Lay out one wire that winds two neighbouring teeth of a motor's core, in opposite senses. Measure from the core's axis and its insulated rear face, z = 0; the front face is z = 30. The teeth stand 15° apart and are 2.5 mm thick over their insulation. Their slots are open for winding from radius 27.4 to 39.3 mm, and each mouth is 1.8 mm wide. Each tooth needs 18 turns. Four such pairs in parallel form each side of a delta, whose leads carry 87 A lasting and 130 A for 15 s. A turning part passes ahead of the front face, by 4.2 mm at radius 40 and 5.4 mm at radius 30. Behind the rear face there is 5.3 mm of room out to radius 33, narrowing to 3 mm at radius 43. Both ends must leave inward, behind the rear face, and run on uncut in their enamel to the motor's plugs, up to 200 mm further along the wire. Air must pass between neighbouring coils. 2,400 a year.

Eighteen turns in one layer would leave 11.9 / 18 = 0.66 mm for each wire, about half the copper. I use 0.9 mm enamelled copper in two layers of nine, at a pitch of 1 mm. It passes the 1.8 mm mouth, and the outer layers of neighbouring coils stay about 1.5 mm apart at the foot, so air gets through.

The inner layer climbs from radius 29.6 outward and the outer one returns, so both the start and the finish lie at the foot. There the wire crosses to the second tooth at radius 28.9 and winds the other way, with no joint.

Each end turn is a half circle. The inner ones begin 0.4 mm short of the face to sit close on the tooth. The outer ones reach 3.2 mm past it, and the crossing to the second tooth 3.8 mm in front, inside the room at both ends. The two tails drop 3.8 mm behind the rear face and bend inward. Cut at radius 28.2, just past the bend, they would fall up to 200 mm short of the plugs. So each pair is wound with 250 mm of wire left on both ends beyond that radius, at least 50 mm of it to be trimmed at the plugs. With the 2.65 m up to there, a pair takes 2.65 + 2 × 0.25 = 3.15 m of wire. The model shows the wire to radius 28.2, which is alike in all twelve pairs; from there each tail takes its own way to its plug.

CAD program (FreeCAD, mm):

```python
"""Coil pair."""

import math
import FreeCAD as App
import Part
from FreeCAD import Vector

STATOR_L = 30
TEETH = 24
TOOTH_W = 2.1
COAT_T = 0.2
TOOTH_PITCH = 360 / TEETH
WIRE_D, WIRE_PITCH = 0.9, 1.0
LAYER_TURNS = 9
INNER_LAYER = TOOTH_W / 2 + COAT_T + WIRE_PITCH / 2  # from the tooth's middle to the wire's
OUTER_LAYER = INNER_LAYER + WIRE_PITCH
COIL_FOOT, COIL_TOP = 29.6, 38.5  # where the inner and the outer layer start along the tooth
LINK_R = 28.9  # where the wire passes from one tooth to the next
INNER_SINK = 0.4  # the inner layer turns so far short of the stator's face
TAIL_DROP, TAIL_BEND = 3.8, 1.2
TAIL_END_R = 28.2  # the model stops here; wind with 250 mm of wire left beyond it on both ends, to be trimmed at the plugs


def turned(point, degrees):
    return App.Rotation(Vector(0, 0, 1), degrees).multVec(point)


def polar(r, degrees):
    return turned(Vector(r, 0, 0), degrees)


def conductors():
    """Where the wire of a coil pair runs through the slots, in its order."""
    runs = []
    for tooth, side in ((0, -1), (1, 1)):
        for start, way, layer in ((COIL_FOOT, 1, INNER_LAYER), (COIL_TOP, -1, OUTER_LAYER)):
            runs += [turned(Vector(start + way * k * WIRE_PITCH / 2, side * (-1) ** k * layer, 0), tooth * TOOTH_PITCH) for k in range(2 * LAYER_TURNS)]
    runs[len(runs) // 2 - 1] = polar(LINK_R, TOOTH_PITCH / 2)
    return runs


def coil_path():
    """The wire's centre line as straights (two points) and bends (three), from one tail to the other."""
    runs, up = conductors(), Vector(0, 0, 1)

    def tail(foot):
        out, corner = Vector(foot).normalize(), foot - up * TAIL_DROP
        middle = corner + (up - out) * (TAIL_BEND * (1 - math.sqrt(0.5)))
        return out * TAIL_END_R - up * TAIL_DROP, corner - out * TAIL_BEND, middle, corner + up * TAIL_BEND

    first, last = tail(runs[0]), tail(runs[-1])
    path = [first[:2], first[1:]]
    for k, (here, there) in enumerate(zip(runs, runs[1:])):
        sink = INNER_SINK if (k + 1) % (4 * LAYER_TURNS) <= 2 * LAYER_TURNS else 0
        z, way = (STATOR_L - sink, 1) if k % 2 == 0 else (sink, -1)
        crown = (here + there) * 0.5 + up * (z + way * (there - here).Length / 2)
        path += [(path[-1][-1], here + up * z), (here + up * z, crown, there + up * z)]
    return path + [(path[-1][-1], last[3]), last[:0:-1], last[1::-1]]


path = coil_path()
wire = Part.Wire([(Part.LineSegment(*points) if len(points) == 2 else Part.Arc(*points)).toShape() for points in path])
profile = Part.Wire([Part.Circle(path[0][0], path[0][1] - path[0][0], WIRE_D / 2).toShape()])

result = wire.makePipeShell([profile], True, False)
Part.show(result)
```
